The back of a robot's round head has to close round a neck that it nods over. Measured from the head's centre, with y rearward and z up, the face joins at y = 0 with tongues 2 mm long, lying 1.3 to 2.45 mm in from its 85 mm radius skin. Two steel cheeks offer flat tabs at y = 47, with screw holes at x = ±36, z = 29 and 5.4 mm holes at z = −10. Ear caps with 113.6 mm rims sit at x = ±62; a crown cap stands on z = 44 at x = ±24, y = 48 and reaches back to y = 62. The 30 mm neck column swings 12° each way about a line 8° off the head's vertical, inside a collar with a spherical socket of 87 mm radius. A hand that twists the head slips its clutch at 0.8 N·m, and can twist harder only against the stops, 50° to each side; 2,000 are made a year.

The shell continues the face's 85 mm ball, which leaves 2 mm to the collar at every angle of the nod. It is moulded in ABS with a 2.5 mm wall. From its widest section at y = 0 the ball narrows rearward, so it leaves the mould without slides.

Two bosses take the cheeks' screws. Two 5.2 mm pegs below them enter the cheeks' holes, so twisting hands load four points rather than two screws. The rim is recessed for the face's tongues, which keeps the skins flush.

The neck's opening is cut square to the middle of the nod, 8° off vertical. Where the column swings furthest back, it leaves about 4 mm. The ear openings are 111.6 mm wide, 1 mm inside the caps' rims all round. Two small shelves at z = 44 support the crown.

The part in FreeCAD (millimetres):

```python
"""Rear head shell."""

import math
import FreeCAD as App
import Part
from FreeCAD import Vector

WALL = 2.5
PILOT = 2.3
BOSS_D = 6
TONGUE_H = 2
TONGUE_OUT = 1.3
SEAM_PLAY = 0.1
HEAD_R = 85
EAR_X = 62
CROWN_CORNER, CROWN_FRONT, CROWN_HALF, CROWN_REAR = (30, -61), -63, 50, 62
CROWN_POST = (24, 48)
SHELF_Z = 44
CHEEK_HALF = 47
REAR_SCREW = (36, 29)
REAR_PEG_Z = -10
EAR_BORE, NECK_HALF, NECK_FRONT, NECK_REAR = 111.6, 36, 25, 46  # the openings end in lands; the neck's is measured from the seam
X, Y, Z = Vector(1, 0, 0), Vector(0, 1, 0), Vector(0, 0, 1)
SIDES = (1, -1)


def tan(angle):
    return math.tan(math.radians(angle))


def polar(radius, angle):
    return radius * math.cos(math.radians(angle)), radius * math.sin(math.radians(angle))


def spline(points, ways):
    """A smooth cubic through points one parameter apart, with the given end derivatives."""
    last = len(points) - 1
    slopes = [ways[0]] + [(points[i + 1] - points[i - 1]) * 0.5 for i in range(1, last)] + [ways[1]]
    for _ in range(60):
        for i in range(1, last):
            slopes[i] = ((points[i + 1] - points[i - 1]) * 3 - slopes[i - 1] - slopes[i + 1]) * 0.25
    after = [p + m * (1 / 3) for p, m in zip(points, slopes)]
    before = [p - m * (1 / 3) for p, m in zip(points, slopes)]
    poles = [points[0], after[0]]
    poles += [after[i] * 2 - before[i + 1] for i in range(1, last)]
    poles += [before[last], points[last]]
    curve = Part.BSplineCurve()
    curve.buildFromPolesMultsKnots(poles, [4] + [1] * (last - 1) + [4], [float(i) for i in range(last + 1)], False, 3)
    return curve


def half_outline(s, a0, a1, high, n, slope=tan(1.5)):
    """Half an outline across X at s: a0 to a1 wide, high above the parting. n: 2 an ellipse, 8 nearly square."""
    middle, half, fine = (a0 + a1) / 2, (a1 - a0) / 2, []
    lean = min(slope * high, 0.6 * half)
    for k in range(401):
        u, v = math.cos(k * math.pi / 400), abs(math.sin(k * math.pi / 400))
        size = (abs(u) ** n + v**n) ** (1 / n)
        u, v = u / size, v / size
        fine.append(Vector(s, middle + (half - lean * v) * u, high * v))
    steps = [b - a for a, b in zip(fine, fine[1:])]
    run = [0.0]
    for k, step in enumerate(steps):
        turn = math.degrees(steps[max(k - 1, 0)].getAngle(steps[min(k + 1, 399)]))
        run.append(run[-1] + step.Length + (half + high) / 600 * turn)
    points = [fine[0]]
    for k in range(1, 18):
        at = run[-1] * k / 18
        i = sum(r <= at for r in run) - 1
        points.append(fine[i] + steps[i] * ((at - run[i]) / (run[i + 1] - run[i])))
    points.append(fine[-1])
    ways = [Vector(0, -lean, way * high).normalize() * (points[1] - points[0]).Length for way in SIDES]
    return spline(points, ways)


def beyond(point, way, reach=1200):
    """All that lies past a point in one direction."""
    box = Part.makeBox(2 * reach, 2 * reach, reach, Vector(-reach, -reach, 0))
    box.Placement = App.Placement(point, App.Rotation(Z, way))
    return box


def rod(start, way, diameter, length, taper=0.0):
    """A round bar from a point; it narrows by the taper in degrees."""
    if taper:
        return Part.makeCone(diameter / 2, diameter / 2 - length * tan(taper), length, start, way)
    return Part.makeCylinder(diameter / 2, length, start, way)


def ball(radius):
    """A ball about the origin, with its poles at the ears and its seam toward the face."""
    sphere = Part.makeSphere(radius, Vector(0, 0, 0), X)
    sphere.rotate(Vector(0, 0, 0), X, 90)
    return sphere


def boss(tip, way, length=60):
    """A screw boss that grows from its tip toward the wall."""
    return rod(tip, way, BOSS_D, length, -0.5)


def pilot(tip):
    """The hole of a boss, cored down to the wall."""
    reach = math.sqrt((HEAD_R - WALL) ** 2 - tip.x**2 - tip.z**2) - tip.y
    return rod(tip - Y * 2, Y, PILOT + 0.12, 2 + min(reach - 0.4, 24), 0.55)


def blade(root, width, length, tip=1.3):
    """A drafted rib that stands on a line through root, and thickens along Y."""
    wires = []
    for y, w, t in ((0, width, tip), (length, width + 2 * length * tan(1), tip + 2 * length * tan(0.5))):
        corners = [(-w / 2, -t / 2), (w / 2, -t / 2), (w / 2, t / 2), (-w / 2, t / 2), (-w / 2, -t / 2)]
        wires.append(Part.makePolygon([root + Vector(u, y, v) for u, v in corners]))
    return Part.makeLoft(wires, True, True)


NECK_CUT, NECK_DROP = Vector(0, *polar(1, -82)), 75.5  # the opening under the head faces the middle of the nod


def crown_outline(inset, z):
    x, y = CROWN_CORNER
    left, right = (Vector(side * (x - 0.6 * inset), y + inset, z) for side in SIDES)
    rim = [(44 - inset, -36 + 0.3 * inset), (CROWN_HALF - inset, 0), (43 - 0.85 * inset, 35 - 0.5 * inset), (25 - 0.5 * inset, 56 - 0.85 * inset)]
    points = [left, *(Vector(u, v, z) for u, v in rim), Vector(0, CROWN_REAR - inset, z), *(Vector(-u, v, z) for u, v in rim[::-1]), right]
    curve = Part.BSplineCurve()
    curve.interpolate(points)
    front = Part.Arc(right, Vector(0, CROWN_FRONT + inset, z), left)
    return Part.Wire([curve.toShape(), front.toShape()])


def crown_prism(inset):
    return Part.makeLoft([crown_outline(inset - 0.4, 40), crown_outline(inset + 1.2, 95)], True, True)


def neck_opening():
    """It is widest at the seam, so that both shells draw"""
    rear = half_outline(1, -NECK_HALF, NECK_HALF, NECK_REAR, 2.4)
    front = Part.Arc(rear.EndPoint, Vector(1, 0, -NECK_FRONT), rear.StartPoint)
    outline = Part.Face(Part.Wire([rear.toShape(), front.toShape()]))
    turn = App.Rotation(NECK_CUT, Vector(-1, 0, 0), X.cross(NECK_CUT), "ZXY")
    outline.Placement = App.Placement(Vector(0, 0, NECK_DROP / NECK_CUT.z), turn)
    return outline.extrude(Z * 5)


def band_trim(way):
    """What lies outside a half of the head's middle band: the other half, the ears, the neck and the crown."""
    ears = []
    for side in SIDES:
        ears.append(beyond(Vector(side * EAR_X, 0, 0), Vector(side, way * tan(0.6), 0)))
        ears.append(rod(Vector(side * (EAR_X - 3), 0, 0), X * side, EAR_BORE, 4))
    return [beyond(Vector(0, 0, 0), Y * -way), *ears, beyond(NECK_CUT * NECK_DROP, NECK_CUT), neck_opening(), crown_prism(-0.2)]


def head_rebate():
    """The room in this shell's rim for the face's tongues."""
    return Part.makeCylinder(HEAD_R - TONGUE_OUT + SEAM_PLAY, 1 + TONGUE_H + 2 * SEAM_PLAY, Vector(0, -1, 0), Y)


def crown_shelves():
    x, y = CROWN_POST
    return [blade(Vector(side * x, y - 4, SHELF_Z - 0.85), 10, 30, 1.6).common(ball(HEAD_R - 1.2)) for side in SIDES]


def rear_screws():
    return [Vector(side * REAR_SCREW[0], CHEEK_HALF, REAR_SCREW[1]) for side in SIDES]


room = ball(HEAD_R - WALL)
pegs = [Vector(side * REAR_SCREW[0], CHEEK_HALF, REAR_PEG_Z) for side in SIDES]

shell = ball(HEAD_R)
for trim in band_trim(1):
    shell = shell.cut(trim)

for post in [boss(tip, Y) for tip in rear_screws()] + [rod(tip, Y, 7, 40, -0.5) for tip in pegs]:
    room = room.cut(post)
shell = shell.cut(room)
shell = shell.cut(head_rebate())

for part in [rod(tip, Y * -1, 5.2, 4, 2) for tip in pegs] + crown_shelves():
    shell = shell.fuse(part)
shell = shell.removeSplitter()

for hole in [pilot(tip) for tip in rear_screws()] + [rod(tip - Y * 5, Y, 3, 30, 0.5) for tip in pegs]:
    shell = shell.cut(hole)

result = shell
Part.show(result)
```
